An oval bore of 44.5 x 29 mm, floor at Z 4, holds this piston of a pneumatic gripper; it lifts 9 mm on air at up to 6.5 bar until a 14.4 mm boss at Z 32 stops it, and no ring that rubs on the bore may pass the joint at Z 24.5. A spring 23.5 mm outside and 17.7 mm inside pushes it down with 254 to 364 N, together with closing air at up to 6.5 bar on its top, and needs its lower end at Z 6.5 when the piston is down. It drives a 9.94 mm rod on the axis, which is guided in a 10 mm bore, 9.975 mm once hard-anodised and 14.2 mm long, through the boss and ends at Z 13.5 in a 3 mm long tang of 9.3 mm with flats 8 mm apart and an M6 thread, and it must work magnetic switches in slots at X ±3, 18.75 mm from the middle on one broad side, whichever way round it is fitted.

The spring needs its seat at Z = 6.5, so the piston is a shallow oval cup, with a 24.2 mm recess round a 15 mm hub that fits inside the coils. The hub's top at Z = 23 meets the boss after 9 mm, and a pad under it lands on the bore's floor.

It is milled from 7075-T6, light for fast strokes, and hard-anodised. The rim stands 0.15 mm off the bore before coating, so only the quad ring at Z = 8 touches, and at full lift that ring is at Z = 17.

The recess's floor is 2 mm thick and bends at every stroke, so the hub grows out of it with a 1 mm radius. Two flats in the hub's socket hold the piston in line with its bore. Four magnet pockets, two on each broad side, let it go in either way round. The wall between ring groove and recess is only 0.8 mm, which is the cost of this spring in this bore.

The part in build123d (millimetres):

```python
"""Piston. Oval piston; its recess seats the spring, its hub and pad end the stroke."""

import math
from build123d import *

LEAD_IN, EDGE = 0.3, 0.2
DRILL_POINT = 140
ROD_BORE = 10
ROD_Z0 = 13.5
TANG_W = 8
TANG_L = 3
TANG_PLAY = 0.06
SOCKET_D, SOCKET_R, SOCKET_MOUTH = 9.7, 1.3, 0.9
BORE_L = 44.5
BORE_W = 29
BORE_Z0 = 4
PISTON_PLAY, PISTON_Z0, PISTON_Z1 = 0.15, 4.5, 15  # the rod's long bore takes side loads, and keeps the piston off the wall
HUB_D, HUB_Z, RECESS_D, RECESS_Z = 15, 23, 24.2, 6.5
HUB_ROOT_R = 1  # the recess's floor bends to and fro here at every stroke
PISTON_SCREW_Z = 10.5
PISTON_SCREW_HOLE = 6.4
PISTON_SCREW_BORE = 10.5
QUAD_Z = 8
QUAD_GROOVE_W = 2.2
QUAD_GROOVE_DEPTH = 1.6
ROD_RING_D = 9.5
ROD_RING_CORD = 1.5
ROD_GROOVE_W = 2
ROD_GROOVE_D = ROD_RING_D + 2 * ROD_RING_CORD
HUB_RING_Z = 20.3  # an O-ring of that size round the rod shuts the way past the piston screw
MAGNET_D, MAGNET_T, MAGNET_X, MAGNET_Y, MAGNET_GLUE = 4, 5, 9.9, 11.2, 0.1  # N45H, for 90 C, magnetised along; a pair on each side, so the piston fits either way round
LOW = (Align.CENTER, Align.CENTER, Align.MIN)
CORNERS = [(1, 1), (-1, 1), (-1, -1), (1, -1)]
MAGNETS = [(sx * MAGNET_X, sy * MAGNET_Y) for sx, sy in CORNERS]
DOWN = (0, 0, -1)


def facing(point, normal):
    """A place on a face, with its z along the face's outward normal."""
    return Location(Plane(point, z_dir=normal))


def hole(*steps, mouth=LEAD_IN, point=False):
    """The room of a hole that runs down from z = 0: a (diameter, depth) for each step."""
    radius = steps[0][0] / 2
    outline, z = [(0, 0), (radius + mouth, 0)], -mouth
    for d, depth in steps:
        outline += [(d / 2, z), (d / 2, -depth)]
        z = -depth
    outline.append((0, z - point * steps[-1][0] / 2 / math.tan(math.radians(DRILL_POINT / 2))))
    with BuildPart() as room:
        with BuildSketch(Plane.XZ):
            Polygon(*dict.fromkeys(outline), align=None)
        revolve(axis=Axis.Z)
    return room.part


def cut(room, *places):
    """Takes a hole out of the part at each place."""
    with Locations(*places):
        add(room, mode=Mode.SUBTRACT)


def oval(inset=0.0):
    """The cylinder's section, smaller all round by inset."""
    with BuildSketch() as section:
        SlotOverall(BORE_L - 2 * inset, BORE_W - 2 * inset)
    return section.sketch


def socket_plan():
    """The plan of the piston's socket for the tang; only its two flats fit."""
    with BuildSketch() as plan:
        Circle(SOCKET_D / 2)
        Rectangle(2 * SOCKET_D, TANG_W + TANG_PLAY, mode=Mode.INTERSECT)
        fillet(plan.vertices().filter_by(lambda corner: abs(corner.Y) > EDGE), SOCKET_R)
    return plan.sketch


with BuildPart() as piston:
    with BuildSketch(Plane.XY.offset(PISTON_Z0)):
        add(oval(PISTON_PLAY))
    extrude(amount=PISTON_Z1 - PISTON_Z0)
    chamfer(piston.faces().filter_by(Plane.XY).edges(), LEAD_IN)
    with BuildSketch(Plane.XY.offset(QUAD_Z)):
        add(oval())
        add(oval(QUAD_GROOVE_DEPTH), mode=Mode.SUBTRACT)
    extrude(amount=QUAD_GROOVE_W / 2, both=True, mode=Mode.SUBTRACT)
    cut(hole((RECESS_D, PISTON_Z1 - RECESS_Z), mouth=0), (0, 0, PISTON_Z1))
    cut(hole((MAGNET_D + MAGNET_GLUE, MAGNET_T + MAGNET_GLUE), mouth=0), *[(u, v, PISTON_Z1) for u, v in MAGNETS])
    with Locations((0, 0, BORE_Z0)):
        Cylinder(HUB_D / 2, HUB_Z - BORE_Z0, align=LOW)
    fillet(piston.edges(Select.NEW).filter_by_position(Axis.Z, RECESS_Z - EDGE, RECESS_Z + EDGE), HUB_ROOT_R)
    chamfer(piston.faces().sort_by(Axis.Z)[-1].edges(), LEAD_IN)

    # The rod's seat with its ring, and below it the socket for the tang
    cut(hole((ROD_BORE, HUB_Z - ROD_Z0 - TANG_L), (PISTON_SCREW_HOLE, HUB_Z - PISTON_SCREW_Z)), (0, 0, HUB_Z))
    with BuildSketch(Plane.XY.offset(ROD_Z0)):
        add(socket_plan())
    extrude(amount=TANG_L, mode=Mode.SUBTRACT)
    cut(hole((TANG_W, TANG_L), mouth=SOCKET_MOUTH), (0, 0, ROD_Z0 + TANG_L))
    with Locations((0, 0, HUB_RING_Z)):
        Cylinder(ROD_GROOVE_D / 2, ROD_GROOVE_W, mode=Mode.SUBTRACT)
    cut(hole((PISTON_SCREW_BORE, PISTON_SCREW_Z - BORE_Z0)), facing((0, 0, BORE_Z0), DOWN))

result = piston.part
```
